Inside the rear cover of a wall-hung display, one removable piece holds the electronics, so that they can be fitted and wired on the bench. 1,000 a year.

Datum: cover centre, x right, y up, seen from behind.

- Cover side: eight M4 tapped posts, 8 mm high, at x ±75 and ±225, y ±70 mm.
- Steel channels limit the height to y ±87 mm.
- The units face the screen. The display module's back is 37 mm from the post tops and must not be touched.
- Computer: 146 x 102 mm, 220 g, M3 holes 138 x 94 mm apart.
- Converter board: 84 x 56 mm, M3 holes 74 x 46 mm apart.
- Power supply: 97 x 99 x 30 mm, 300 g, two M3 threads 55 mm apart. Mains enters from the lower right.
- Four push-in wire saddles, 4.8 mm holes.
- Both boards need at least 6 mm of air under them.
- Leads run on the screen side and must not chafe.

A flat plate this long would flex while it is handled and wired on the bench, so the carrier is a shallow tray: 480 x 160 mm of 1 mm galvanised DX51D with a 7 mm lip on each side. The lips point at the cover, away from the leads, and end 2 mm short of it.

From left to right sit the computer, the converter and the supply, centred at x −110, 55 and 165 mm. The supply is thus on the mains side, and the converter lies between the two units it connects. With the sheet and a 0.5 mm insulating film, the 30 mm supply takes 31.5 of the 37 mm available.

Boards stand on pressed-in M3 standoffs in 4.2 mm holes, which need sheet of 1 mm or more. The supply is screwed through 3.4 mm holes, and 5 mm holes fit the M4 posts.

The many round holes suit a turret punch; four folds finish the piece.

The model, in CadQuery:

```python
"""Carrier."""

import cadquery as cq

CLEAR_M3 = 3.4
STANDOFF_D = 4.2
POST_HOLE = 5
CARRIER_W, CARRIER_H, CARRIER_LIP, CARRIER_T, POST_PITCH = 480, 160, 7, 1, (150, 140)
MAINS_X, SADDLE_HOLE = 175, 4.8
SADDLES = {"mains": (MAINS_X, -66), "module": (45, -66), "sensor": (-200, -66), "keys": (-45, 70)}
COMPUTER_HOLES = (138, 94)
COMPUTER_AT = (-110, 10)
CONVERTER_HOLES = (74, 46)
CONVERTER_AT = (55, 10)
SUPPLY_PITCH = 55
SUPPLY_AT = (165, 10)


def row(pitch, count=2):
    return [(i - (count - 1) / 2) * pitch for i in range(count)]


def corners(pitch, at=(0, 0)):
    return [(at[0] + x, at[1] + y) for y in row(pitch[1]) for x in row(pitch[0])]


CARRIER_POSTS = [(x, y) for y in row(POST_PITCH[1]) for x in row(POST_PITCH[0], 4)]
BOARD_POSTS = corners(COMPUTER_HOLES, COMPUTER_AT) + corners(CONVERTER_HOLES, CONVERTER_AT)
SUPPLY_SCREWS = [(SUPPLY_AT[0], SUPPLY_AT[1] + y) for y in row(SUPPLY_PITCH)]
CARRIER_HOLES = [(CARRIER_POSTS, POST_HOLE), (BOARD_POSTS, STANDOFF_D), (SUPPLY_SCREWS, CLEAR_M3), (list(SADDLES.values()), SADDLE_HOLE)]


def channel(plane, width, height, t):
    """Section of a folded sheet."""
    x = width / 2
    inner, outer = t, 2 * t
    return (
        cq.Workplane(plane)
        .moveTo(-x, height)
        .lineTo(-x, outer)
        .tangentArcPoint((outer, -outer))
        .lineTo(x - outer, 0)
        .tangentArcPoint((outer, outer))
        .lineTo(x, height)
        .lineTo(x - t, height)
        .lineTo(x - t, outer)
        .tangentArcPoint((-inner, -inner))
        .lineTo(-x + outer, t)
        .tangentArcPoint((-inner, inner))
        .lineTo(-x + t, height)
        .close()
    )


carrier = channel("XZ", CARRIER_W, CARRIER_LIP, CARRIER_T).extrude(CARRIER_H / 2 - 2 * CARRIER_T, both=True)
carrier = carrier.union(
    channel("YZ", CARRIER_H, CARRIER_LIP, CARRIER_T).extrude(CARRIER_W / 2 - 2 * CARRIER_T, both=True)
)
for places, d in CARRIER_HOLES:
    carrier = carrier.cut(cq.Workplane("XY").pushPoints(places).circle(d / 2).extrude(CARRIER_LIP, both=True))

result = carrier
```
